Right-hand one of three upright plates, 25 mm apart, that carry a small robot's head. Points are (y rearward, z above ground), mm.

- Deck, 6 thick, top z 76: slots y −109 to −98 and 78 to 88.
- Chest plate's back: (−113, 76) to (−100, 141). Behind it a bar, 12 × 6, centred (−98.2, 135.4), leaning back 11°.
- Cross ribs, 3 thick, tops leaning forward 0, 10 and 20°, enter from below up to (−59, 151.5), (−23.6, 164.5), (9.6, 176.5).
- Back plate, 3 thick, leaning forward 30° through (94, 100): openings z 114–130, 156–172.
- M3 ties: (2, 223), (1, 254), (−2, 282).
- Pivot block outside: M4 at the tilt axis (−20, 278) and at (−20, 258).
- Keep clear: electronics, y −52 to 30 below z 125; a rangefinder's lead, 2.5 thick, that rises from the deck at y −65 to z 102; a heat sink turning 24 above the axis.

Load: 50 N level on the head, z 278, shared by the three plates. 100 a year.

One 3 mm acrylic sheet, cut by laser, runs from the deck to the tilt axis, so there is no joint at the neck's root. The plate is annealed before it is cemented to its neighbours, since cement crazes stressed edges.

The waist is 33.5 mm deep, near z 209. A third of 50 N, 69 mm higher, gives 1,150 N mm on 561 mm³: 2 MPa. Sideways the sheet is soft; there it relies on the three ties.

Below, an arch from y −74 to 56 rises from z 120 in front to about 148 and clears the electronics. The ribs' slots open into it; about 11 mm of sheet remain above the front one, still to be tested. Their roots are relieved to 0.8 mm radius and their mouths flared, so ribs slide in without starting a crack.

Tabs with chamfered tips enter deck and back plate, and a notch seats the bar. The top stays within 22 mm above the axis, clear of the heat sink.

The model, in build123d:

```python
"""Right neck plate, drawn lying flat: x here is the brief's y, y here is its z, and the thickness runs toward the robot's left."""

import math
from build123d import *

THIN, THICK, PLAY = 3, 6, 0.2  # sheets are measured and sorted to within 0.1
M3_HOLE = 3.4
M4_HOLE = 4.5
LEAD_IN = 0.6  # on the tips of tabs and the mouths of crossing slots
ROOT_RELIEF = 0.8
SIDES = (1, -1)  # the two flanks of a slot
DECK_Z = 70
DECK_TOP = DECK_Z + THICK
DECK_Y = (-109, 88)
FAN, FAN_STEP = (-59, 365), 10
NECK_X = 25
RIB_TOPS = (162.5, 175.5, 187.5)
RIB_LAP = 11
BACK_TABS, BACK_ENDS = ((114, 130), (156, 172)), (186, 106)
SPINE_FRONT = ((-91, 149), (-75, 157), (-59, 163), (-26, 176))
ARCH = ((-74, 120), (28, 150), (56, DECK_TOP))
RIB_TABS = ((DECK_Y[0], -98), (78, DECK_Y[1]))
NECK_FRONT = ((-19, 181), (-17, 192), (-17, 208), (-20, 222), (-29, 231), (-35, 240))
NECK_TOP = ((-35, 290), (-31, 297), (-20, 299), (-8, 295), (5, 287))
NECK_REAR = ((23, 238), (24, 230), (18, 221), (16.5, 209), (21, 197), (35, 192))
TIES = ((2, 223), (1, 254), (-2, 282))
CHEST, CHEST_LEAN = (-119, 60), 11
CHEST_SCREWS = ((-12, 78), (12, 78))
CHEST_TOP_Z = 141
CLEAT = (2 * NECK_X + THIN + 6, 12)
TILT_AXIS = (-20, 278)
STOP_R = 20
CUT = Mode.SUBTRACT


def cos(angle):
    return math.cos(math.radians(angle))


def tan(angle):
    return math.tan(math.radians(angle))


def outline(*path, mode=Mode.ADD):
    """A closed outline: a point is reached by a straight line, a list of points by a smooth curve through them."""
    edges, here = [], path[0]
    for step in (*path[1:], path[0]):
        if isinstance(step, list):
            edges.append(Edge.make_spline([Vector(p) for p in (here, *step)]))
            here = step[-1]
        elif math.dist(here, step) > 1e-6:
            edges.append(Edge.make_line(here, step))
            here = step
    face = Face(Wire(edges))
    add(face if face.normal_at().Z > 0 else -face, mode=mode)


def panel(u0, u1, v0, v1, radius=0, mode=CUT):
    with Locations(((u0 + u1) / 2, (v0 + v1) / 2)):
        if radius:
            RectangleRounded(abs(u1 - u0), abs(v1 - v0), radius, mode=mode)
        else:
            Rectangle(abs(u1 - u0), abs(v1 - v0), mode=mode)


def holes(points, d):
    with Locations(*[tuple(p) for p in points]):
        Circle(d / 2, mode=CUT)


def tenon(root, tip, low, high, along=Axis.X):
    """A tab from root to tip, between low and high, with its tip chamfered."""
    (low, high), heel = sorted((low, high)), tip - math.copysign(LEAD_IN, tip - root)
    points = [(root, low), (heel, low), (tip, low + LEAD_IN), (tip, high - LEAD_IN), (heel, high), (root, high)]
    outline(*[p if along == Axis.X else p[::-1] for p in points])


def crossing_slot(sketch, root, heading):
    """A slot for a crossing plate, from its root out through the edge in the direction heading (degrees), with its root relieved and its mouth flared."""
    place, half, wide = Pos(*root) * Rot(0, 0, heading), (THIN + PLAY) / 2, (THIN + PLAY) / 2 + 3 * LEAD_IN
    flanks = [place * Edge.make_line((0, side * half), (250, side * half)) for side in SIDES]
    mouths = [min(flank.intersect(sketch.face()).edges(), key=lambda edge: edge.distance_to(flank @ 0)).length for flank in flanks]
    left, right = [[(ROOT_RELIEF, side * half), (mouth - 2 * LEAD_IN, side * half), (mouth + 4 * LEAD_IN, side * wide), (max(mouths) + THIN, side * wide)] for side, mouth in zip(SIDES, mouths)]
    with Locations(place):
        outline(*left, *right[::-1], mode=CUT)
        with Locations((ROOT_RELIEF, 0)):
            SlotCenterToCenter(THIN, 2 * ROOT_RELIEF, rotation=90, mode=CUT)


def fan_at(fan, angle, height):
    """Where the middle of a fanned rib lies at that height."""
    return fan[0] + (fan[1] - height) * tan(angle)


def chest_back(z):
    """The y of the chest plate's back at that height."""
    return CHEST[0] + (z - CHEST[1]) * tan(CHEST_LEAN) + THIN / cos(CHEST_LEAN)


BACK_ANGLE = 3 * FAN_STEP


def back_front(z):
    """The y of the back plate's front at that height."""
    return fan_at(FAN, BACK_ANGLE, z) - THIN / 2 / cos(BACK_ANGLE)


def lengthwise_rib(*top):
    """The plate's outline before the arch is cut, with its tabs for deck and back plate."""
    outline((chest_back(DECK_TOP), DECK_TOP), (chest_back(CHEST_TOP_Z), CHEST_TOP_Z), *top,
            (back_front(BACK_ENDS[1]), BACK_ENDS[1]), (back_front(BACK_ENDS[1]), DECK_TOP))
    for tab in RIB_TABS:
        tenon(DECK_TOP, DECK_Z, *tab, Axis.Y)
    for tab in BACK_TABS:
        with Locations(Pos(fan_at(FAN, BACK_ANGLE, 0), 0) * Rot(0, 0, BACK_ANGLE)):
            tenon(-THIN, THIN / 2, *[z / cos(BACK_ANGLE) for z in tab])


def cross_rib_slots(sketch):
    for k, top in enumerate(RIB_TOPS):
        crossing_slot(sketch, (fan_at(FAN, k * FAN_STEP, top - RIB_LAP), top - RIB_LAP), k * FAN_STEP - 90)


def neck_plate(sketch):
    """The plate without its round holes: it arches over the electronics and rises into the neck."""
    lengthwise_rib(list(SPINE_FRONT), list(NECK_FRONT), NECK_TOP[0], list(NECK_TOP[1:]), NECK_REAR[0], [*NECK_REAR[1:], (back_front(BACK_ENDS[0]), BACK_ENDS[0])])
    with BuildSketch(mode=Mode.PRIVATE) as arch:
        outline((ARCH[0][0], DECK_Z), *ARCH, (ARCH[-1][0], DECK_Z))
        fillet(arch.vertices().sort_by(Axis.Y)[-2:], 10)
    add(arch.sketch, mode=CUT)
    cross_rib_slots(sketch)
    with Locations(Pos(*CHEST) * Rot(0, 0, -CHEST_LEAN)):  # seat of the bar behind the chest plate
        panel(0, THIN + THICK, CHEST_SCREWS[0][1] - (CLEAT[1] + PLAY) / 2, CHEST_SCREWS[0][1] + (CLEAT[1] + PLAY) / 2)


PIVOT_PINS = (TILT_AXIS, (TILT_AXIS[0], TILT_AXIS[1] - STOP_R))

with BuildPart() as part:
    with BuildSketch() as sketch:
        neck_plate(sketch)
        holes(TIES, M3_HOLE)
        holes(PIVOT_PINS, M4_HOLE)
    extrude(amount=THIN)

result = part.part
```
